Design the rigid handle for one half of a pair of office scissors; 1,000,000 are needed a year.

- Datum: pivot centre on the blade's inner face; x back to the hand, y to this half's finger loop.
- It holds a hardened steel tang, 1.8 mm thick, from z = 0 to 1.8. The inner edge climbs from (6, -5.9) to a notch at (27.5, 5.6), then drops to y = 3. The outer edge passes (17, 7.8) and runs at y = 12.6 from x = 33 to 43. The tang ends at x = 47.5.
- The other half is identical, turned over about the x axis. Both handles should lie level, and they stop each other when the x axes line up. The loops mustn't nip skin.
- The halves open by at least 60 degrees; each blade reaches 6 mm either side of the pivot.
- A soft layer, at least 0.7 mm thick, is moulded on afterwards, flush, inside the loop and over its front shoulder. The lined opening is at least 33 × 17 mm.
- Room: x up to 105, y up to 35.
- Load: 150 N from a finger in the loop. Falls from a desk.

A tough, cheap plastic that soft grades bond to is wanted, so this is ABS, injection moulded round the finished blade. The form is symmetrical about z = 0. That gives a flat parting line, and two handles that lie level when one is turned over. Walls have 1.5 degrees of draft.

The finger bends the loop most at its roots, so it is about 12 mm deep there and slims to 6.6 mm at the nose. The recess for the soft layer is only 0.8 mm deep and ends in a 3 mm cove, so it doesn't notch the loop. A 2.5 mm hole beside the tang lets the soft layer lock through. A second is left by the pins that steady the tang in the mould.

A pip at x = 58 ends at y = 0 and meets its twin there. With the finger 80 mm back it takes 150 × 80 / 58 = 207 N on 8.4 mm², or 25 MPa. The loops stay 1 mm apart.

With all 150 N at the very back, the loop comes close to yield; that needs a test.

The part in build123d (millimetres):

```python
"""Handle."""

import math
from functools import cache
from build123d import *

BLADE_T = 1.8
PIVOT_HOLE = 4.1
TIP_X, TIP_W = -75.5, 1.4
EDGE_STOCK = 0.2  # the blank stands so far beyond the ground edge
BACK = [(TIP_X, -TIP_W / 2, 0.5), (-50, -4.1, 300), (6, -5.9, 1)]
TANG = [(27.5, 6.3, 5), (33, 3.5, 3), (47.5, 3, 1), (47.5, 5.5, 3), (43, 12.6, 2), (33, 12.6, 10), (17, 7.8, 20)]
FRONT = [(5.5, 5.7, 80), (-6, 5.3, 0), (TIP_X, TIP_W / 2 + EDGE_STOCK, 0.5)]
BLANK = BACK + TANG + FRONT
EDGE_ANGLE = 3.6  # of the cutting edge to the centre line
BEVEL_W, LAND = 3, 0.7  # the wide bevel thins the edge to LAND
BEVEL_ANGLE = math.degrees(math.atan((BLADE_T - LAND) / BEVEL_W))
FACET_ANGLE = 60  # the cutting facet, 30 from square
GRINDS = [(61.5, 9, LAND, BEVEL_ANGLE), (67.5, 3, 0, FACET_ANGLE)]
OUTLINE = [(14, 2.8, 0), (22.5, 2.8, 10), (29, 1.5, 25), (90, 0.3, 10), (89, 16.5, 12), (78, 28.5, 26), (55.5, 32.5, 30),
           (32, 14, 60), (14, 8.5, 0)]
FINGER_HOLE = [(46, 7, 7), (90.5, 5.2, 6), (78.5, 21, 23), (63, 28.5, 21), (48, 19.5, 9)]
SOFT_ZONE = [(29, 16, 0), (45.5, 5.2, 52), (70.5, 3.8, 200), (88, 4.2, 7), (84.5, 17, 12), (70, 29, 25), (53, 26, 25),
             (46.4, 21.7, 0.8), (42, 26, 0)]  # where the soft second shot lies
NOSE = [(10, 0, 0), (28, 0, 0), (15, 7.7, 0), (15, 12, 0), (10, 12, 0)]  # trimmed off where the steel enters
LOOP_T = 12  # the loop is deepest at its roots, where a full squeeze bends it most
SIDE = [(13, 3.3), (24, 3.6), (33, 4.6), (45, LOOP_T / 2), (62, LOOP_T / 2), (91, 5.2)]
OUTER_R, INNER_R, NOSE_R = 2.6, 1.9, 0.5
DRAFT, NOSE_DRAFT = 1.5, 5
COVER = 0.8  # the soft layer over the rigid core
COVE_R, COVE_BACK = 3, 0.4  # it ends in a cove, which doesn't notch the loop; the cove's back lies so far behind the seam
KEY_HOLES, KEY_D = [(42, 16), (42, 10.5)], 2.5
STOP_X, STOP_W, STOP_L, STOP_TAPER = 58, 2.4, 1.5, 18
STOP_H = 4


def rounded(corners, grow=0):
    """A flat face within the corners, each rounded to its radius, and grown by so much all round."""
    with BuildSketch() as sketch:
        with BuildLine():
            FilletPolyline([c[:2] for c in corners], radius=[c[2] for c in corners], close=True)
        make_face()
        if grow:
            offset(amount=grow)
    return sketch.face()


def drafted(face, height, angle):
    """The face raised from the parting plane: it narrows by the angle, or widens if that is negative."""
    with BuildPart() as prism:
        extrude(face, height)
        draft(prism.faces().filter_by(Plane.XY, reverse=True), Plane.XY, angle)
    return prism.part


def wheel_path(length, radius):
    """The grinding wheel's way: along the cutting edge from beyond the tip, then curving off the blade."""
    with BuildLine(Plane(origin=(TIP_X, TIP_W / 2, 0)).rotated((0, 0, EDGE_ANGLE))) as path:
        Line((-2, 0), (length, 0))
        JernArc((length, 0), (1, 0), radius, 60)
    return path.wire()


@cache
def make_blade():
    clear, top = 2 * EDGE_STOCK, BLADE_T + EDGE_STOCK
    with BuildPart() as blade:
        extrude(rounded(BLANK), BLADE_T)
        Cylinder(PIVOT_HOLE / 2, 3 * BLADE_T, mode=Mode.SUBTRACT)
        for length, radius, z, angle in GRINDS:
            path, slope = wheel_path(length, radius), math.tan(math.radians(angle))
            with BuildSketch(Plane(path @ 0, x_dir=(path % 0).rotate(Axis.Z, 90), z_dir=path % 0)):
                Polygon((clear, z - clear * slope), (clear, top), ((z - top) / slope, top), align=None)
            sweep(path=path, mode=Mode.SUBTRACT)
    return blade.part


def loop(cover=0):
    """Neck and loop above the parting plane, less a cover all round."""
    hole = rounded(FINGER_HOLE, cover)
    with BuildPart() as form:
        add(drafted(rounded(OUTLINE, -cover), LOOP_T, DRAFT))
        add(drafted(hole, LOOP_T, -DRAFT), mode=Mode.SUBTRACT)
        with BuildSketch(Plane.XZ):  # side view
            with BuildLine():
                top = Spline([(x, z - cover) for x, z in SIDE])
                Polyline(top @ 0, (SIDE[0][0], -1), (SIDE[-1][0], -1), top @ 1)
            make_face()
        extrude(amount=SIDE[-1][0], both=True, mode=Mode.INTERSECT)
        rims = [e for e in form.edges() if min(v.Z for v in e.vertices()) > 1 and abs((e @ 0).X - (e @ 1).X) > 0.01]
        inner = [e for e in rims if hole.distance_to(((e @ 0.5).X, (e @ 0.5).Y)) < 1]
        fillet([e for e in rims if e not in inner], OUTER_R - cover)
        fillet(inner, INNER_R - cover)
    return form.part


@cache
def grip():
    """The outer form of handle and liner together, above the parting plane."""
    with BuildPart() as form:
        add(loop())
        add(drafted(rounded(NOSE), LOOP_T, -NOSE_DRAFT), mode=Mode.SUBTRACT)
        nose = form.faces(Select.LAST).filter_by(GeomType.PLANE).filter_by(lambda f: f.normal_at().X < -0.3)
        fillet([e for e in nose.edges() if e.center().Z > 0.01], NOSE_R)
        with BuildSketch(Plane.ZX.shift_origin((STOP_X, 0, 0))):  # closing stop
            SlotOverall(STOP_H, STOP_W)
        extrude(amount=STOP_L, taper=-STOP_TAPER)
        split(bisect_by=Plane.XY)
    return form.part


@cache
def soft_zone():
    """The room that the handle leaves to the liner, above the parting plane."""
    with BuildPart() as zone:
        add(drafted(rounded(SOFT_ZONE, COVE_BACK), LOOP_T, -DRAFT))
        add(loop(COVER), mode=Mode.SUBTRACT)
        fillet([e for e in zone.edges(Select.NEW) if e.center().Z > 0.01], COVE_R)
        with BuildSketch():
            with Locations(KEY_HOLES):
                Circle(KEY_D / 2)
        extrude(amount=LOOP_T / 2, taper=-DRAFT)
    return zone.part


@cache
def first_shot():
    """The handle's outer form, above the parting plane."""
    with BuildPart() as form:
        add(grip())
        add(soft_zone(), mode=Mode.SUBTRACT)
    return form.part


@cache
def make_handle():
    with BuildPart() as handle:
        add(first_shot())
        mirror(about=Plane.XY)
        add(make_blade(), mode=Mode.SUBTRACT)
    return handle.part


result = make_handle()
```
